Design the piece that joins the two servos of a pan and tilt turret: it turns with the lower one's horn and holds the upper one upright by its foot.

Datum: the pan axis at the horn's face, z up.
- Horn: 28 mm disc, eight M2.5 threads on a 22 mm circle, 3 mm deep, with a 10 mm centring boss 2 mm high.
- Upper servo: two parallel flanges, 34 mm over their outer faces. Each has two M2.5 holes 22 mm apart, centred on the pan axis, with captive nuts inside. The foot ends 2.8 mm below the holes.
- The upper servo should stand as low as it can.
- A 100 N side push acts 91.5 mm above the horn's face; the upper servo can also react 6 N m.
- We need 300 a year and will not pay for press tools.

A U of 2 mm aluminium 5052-H32, laser cut and bent twice, does the job: its back lies on the horn and its legs grip the flanges from outside. The inside is 34.3 mm, because two bends scatter; the screws draw the last 0.3 mm together.

The holes sit 7.2 mm above the horn. The foot then ends at 4.4 mm, just above the 4 mm where the inner bend radius runs out, so the flanges rest on flat metal.

The push gives 100 × 84 mm = 8.4 N m at the holes, or 8.4 / 0.022 / 2 = 190 N a screw. On 2.5 by 2 mm of bearing that is 38 MPa, against a yield of 193.

The back has a 10.2 mm hole for the boss and all eight horn holes. A second pair of holes lies 7.5 mm further back on each leg, the last one in an ear. Screw holes are jig-drilled after bending, before anodising.

The model, in FreeCAD:

```python
"""Side bracket. Stands on the pan horn at z = 0 and takes the foot of the tilt servo."""

import math
import FreeCAD as App
import Part
from FreeCAD import Vector

M25_CLEAR = 2.7
FLANGE_OVER = 34
HOLE_PITCH = 22
HORN_PCD = 22
HORN_HOLES = 8
PILOT_D = 10
PILOT_PLAY = 0.2
SHEET_T, BEND_R = 2, 2
SIDE_INSIDE = FLANGE_OVER + 0.3  # room for the scatter of two bends; the screws draw the flanges in
SIDE_L, SIDE_HOLE_H, SIDE_RIM = 29, 7.2, 3
SIDE_SHIFT = 7.5  # the second pair of holes lies so much further back, one of them in an ear
SIDE_HOLE_XS = [side * HOLE_PITCH / 2 - shift for side in (1, -1) for shift in (0, SIDE_SHIFT)]
SIDE_CORNER = 2.5


def circle_points(diameter, count, start=0, span=360):
    """Points at even steps on a bolt circle; over less than a turn, both ends carry one."""
    step = span / (count if span == 360 else count - 1)
    angles = [math.radians(start + k * step) for k in range(count)]
    return [(diameter / 2 * math.cos(a), diameter / 2 * math.sin(a)) for a in angles]


HORN_POINTS = circle_points(HORN_PCD, HORN_HOLES)


def channel(inside, height):
    """The section of a bent U: its back lies on the y axis and its legs point to +z."""
    outside = inside + 2 * SHEET_T
    lines = []
    # Along the outside to +y, then back along the inside
    for side, width, next_width, low, r in ((1, outside, inside, 0, BEND_R + SHEET_T),
                                            (-1, inside, outside, SHEET_T, BEND_R)):
        y = side * width / 2
        bend = side * r
        k = r * (1 - math.sqrt(0.5))
        lines += [
            Part.LineSegment(Vector(0, -y, height), Vector(0, -y, low + r)),
            Part.Arc(Vector(0, -y, low + r), Vector(0, -y + side * k, low + k), Vector(0, -y + bend, low)),
            Part.LineSegment(Vector(0, -y + bend, low), Vector(0, y - bend, low)),
            Part.Arc(Vector(0, y - bend, low), Vector(0, y - side * k, low + k), Vector(0, y, low + r)),
            Part.LineSegment(Vector(0, y, low + r), Vector(0, y, height)),
            Part.LineSegment(Vector(0, y, height), Vector(0, side * next_width / 2, height)),
        ]
    return Part.Face(Part.Wire([line.toShape() for line in lines]))


def side_flange(low):
    """One flange of the side bracket from that height up, with its ear."""
    # The ear's lower edge is level, to stay clear of the bend
    top = SIDE_HOLE_H + SIDE_RIM
    ear_x, ear_low = min(SIDE_HOLE_XS), SIDE_HOLE_H - SIDE_RIM
    x = SIDE_L / 2
    k = SIDE_CORNER * (1 - math.sqrt(0.5))
    lines = [
        Part.LineSegment(Vector(-x, 0, low), Vector(x, 0, low)),
        Part.LineSegment(Vector(x, 0, low), Vector(x, 0, top - SIDE_CORNER)),
        Part.Arc(Vector(x, 0, top - SIDE_CORNER), Vector(x - k, 0, top - k), Vector(x - SIDE_CORNER, 0, top)),
        Part.LineSegment(Vector(x - SIDE_CORNER, 0, top), Vector(ear_x, 0, top)),
        Part.Arc(Vector(ear_x, 0, top), Vector(ear_x - SIDE_RIM, 0, SIDE_HOLE_H), Vector(ear_x, 0, ear_low)),
        Part.LineSegment(Vector(ear_x, 0, ear_low), Vector(-x, 0, ear_low)),
        Part.LineSegment(Vector(-x, 0, ear_low), Vector(-x, 0, low)),
    ]
    return Part.Face(Part.Wire([line.toShape() for line in lines]))


section, flange = channel(SIDE_INSIDE, SIDE_HOLE_H + SIDE_RIM), side_flange(0)
bracket = section.translated(Vector(-SIDE_L, 0, 0)).extrude(Vector(2 * SIDE_L, 0, 0))
bracket = bracket.common(
    flange.translated(Vector(0, -SIDE_INSIDE, 0)).extrude(Vector(0, 2 * SIDE_INSIDE, 0)))
# MX-64 foot holes
holes = [Part.makeCylinder(M25_CLEAR / 2, 2 * SIDE_INSIDE, Vector(x, -SIDE_INSIDE, SIDE_HOLE_H), Vector(0, 1, 0))
         for x in SIDE_HOLE_XS]
# Robotis horn face
holes.append(Part.makeCylinder((PILOT_D + PILOT_PLAY) / 2, 3 * SHEET_T, Vector(0, 0, -SHEET_T)))
for x, y in HORN_POINTS:
    holes.append(Part.makeCylinder(M25_CLEAR / 2, 3 * SHEET_T, Vector(x, y, -SHEET_T)))

result = bracket.cut(holes).removeSplitter()
Part.show(result)
```
